- **Job:** stores 31 m of 0.6 mm braided line in a rover's winch. The line is wound without a guide, at about 55% fill. Its inner end must be held without a knot.
- **Datum:** web of the steel sleeve on which it turns; z along the axis, away from the web.
- **Sleeve:** 10 mm journal.
- **Fitted inside:** a bronze ring, 10 × 14 × 2 mm, and a roller clutch, 10 × 14 × 12 mm.
- **Retaining washer:** 12 mm across, at z = 16.3, with a clip outside it.
- **Gearbox lid:** bore 18.6 mm. A felt on it, 18 × 24 mm, must press on the spool at z = 5.1.
- **Line's exit:** opposite z = 12.1.
- **Room:** a hatch cover at z = 19.4. The spool and a cup round it pass a 57 mm opening.
- **Pull:** 100 N, with jerks to 315 N.
- **Number:** 3 a year.

Layers of tight line wedge the flanges apart, so the spool is 7075, turned in one piece with them and milled for the line's clamp.

The core is 22 mm across and the groove 10 mm wide. At 55% fill, 31 m takes 31,000 × 0.283 / 0.55 = 16,000 mm³, which builds to a radius of 25 mm. Rims of 26.5 mm leave 1.5 mm for uneven winding, and a thin cup still passes the opening.

The flanges are 2 mm thick at the root, with a 1.5 mm radius where they bend most, and taper to 1.2 mm. Their outer faces stay flat to a radius of 13 mm, which gives the felt a true track.

An 18 mm hub reaches through the lid, and its 14 mm bore takes ring and clutch. A recess in the other end hides washer and clip.

The line is spliced round the core. Its tail passes a 1.5 mm hole in the flange and is clamped under a sunk M2 screw.

CAD program (CadQuery, mm):

```python
"""Spool. The line is spliced round its core; the tail comes up through the outer flange and is clamped under a screw.

z is from the hub's end, which stands 0.2 off the sleeve's web: add 0.2 for the brief's z.
"""

import cadquery as cq

CLUTCH = (10, 14, 12)
AXLE_BOSS_H = 9
AXLE_COLLAR_T = 0.8
SLEEVE_D = CLUTCH[0]
SLEEVE_WALL = 1.2
SLEEVE_AT = AXLE_BOSS_H + AXLE_COLLAR_T
SPOOL_CORE = 11
SPOOL_R = 26.5
SPOOL_W = 10
SPOOL_T, SPOOL_RIM, SPOOL_FLAT, SPOOL_ROOT = 2, 1.2, 13, 1.5     # flanges: thick out to that radius, then tapered to the rim
SPOOL_HUB_D, SPOOL_HUB, SPOOL_RECESS, SPOOL_BUSH, SPOOL_LIP = 18, 4.9, 12.5, 2, 2.1
SPOOL_AT, SPOOL_L = SLEEVE_AT + SLEEVE_WALL + 0.2, SPOOL_HUB + SPOOL_W + 2 * SPOOL_T
WASHER_AT = SPOOL_AT + SPOOL_BUSH + CLUTCH[2] + SPOOL_LIP
CLAMP_R, CLAMP_SEAT, CLAMP_DEEP, CLAMP_TAP, LINE_HOLE = 9.2, 4.2, 1.8, 5, 1.5
LEAD = 0.3                                       # lead-in chamfers
THREAD_PITCH = {2: 0.4, 2.5: 0.45, 3: 0.5, 4: 0.7}


def drill_depth(d, depth):
    """Full-diameter depth of the core hole under a blind thread."""
    return depth + 3 * THREAD_PITCH[d]


SPOOL_GROOVE = SPOOL_HUB + SPOOL_T, SPOOL_L - SPOOL_T
CLAMP_AT, LINE_END_AT = (CLAMP_R, 0), (SPOOL_CORE + LINE_HOLE / 2, 0)


def spool_section():
    """From the hub's end."""
    hub, seat, bore, recess, (z0, z1) = SPOOL_HUB_D / 2, CLUTCH[1] / 2, SLEEVE_D / 2 + 0.015, SPOOL_RECESS / 2, SPOOL_GROOVE
    stop, lip = SPOOL_BUSH + CLUTCH[2], WASHER_AT - SPOOL_AT
    outside = [(hub - LEAD, 0), (hub, LEAD), (hub, SPOOL_HUB), (SPOOL_FLAT, SPOOL_HUB), (SPOOL_R, z0 - SPOOL_RIM), (SPOOL_R, z0), (SPOOL_CORE, z0),
               (SPOOL_CORE, z1), (SPOOL_R, z1), (SPOOL_R, z1 + SPOOL_RIM), (SPOOL_FLAT, SPOOL_L)]
    return outside, [(recess, SPOOL_L), (recess, lip), (bore, lip), (bore, stop), (seat, stop), (seat, LEAD), (seat + LEAD, 0)]


outside, inside = spool_section()
spool = (
    cq.Workplane("XZ")
    .polyline(outside + inside)
    .close()
    .revolve(360, (0, 0, 0), (0, 1, 0))
    .edges("%CIRCLE")
    .filter(lambda e: abs(e.radius() - SPOOL_CORE) < 1e-6)
    .fillet(SPOOL_ROOT)
)

# line hole, then the clamp's seat and its blind tapped hole, all down from the outer flange
TAP_D = 2
spool = (
    spool.copyWorkplane(cq.Workplane("XY", origin=(0, 0, SPOOL_L)))
    .pushPoints([LINE_END_AT])
    .hole(LINE_HOLE, SPOOL_T + SPOOL_ROOT)
    .pushPoints([CLAMP_AT])
    .hole(CLAMP_SEAT, CLAMP_DEEP)
    .pushPoints([CLAMP_AT])
    .hole(TAP_D, CLAMP_DEEP + CLAMP_TAP)
    .pushPoints([CLAMP_AT])
    .hole(TAP_D - THREAD_PITCH[TAP_D], CLAMP_DEEP + drill_depth(TAP_D, CLAMP_TAP))
)

result = spool
```
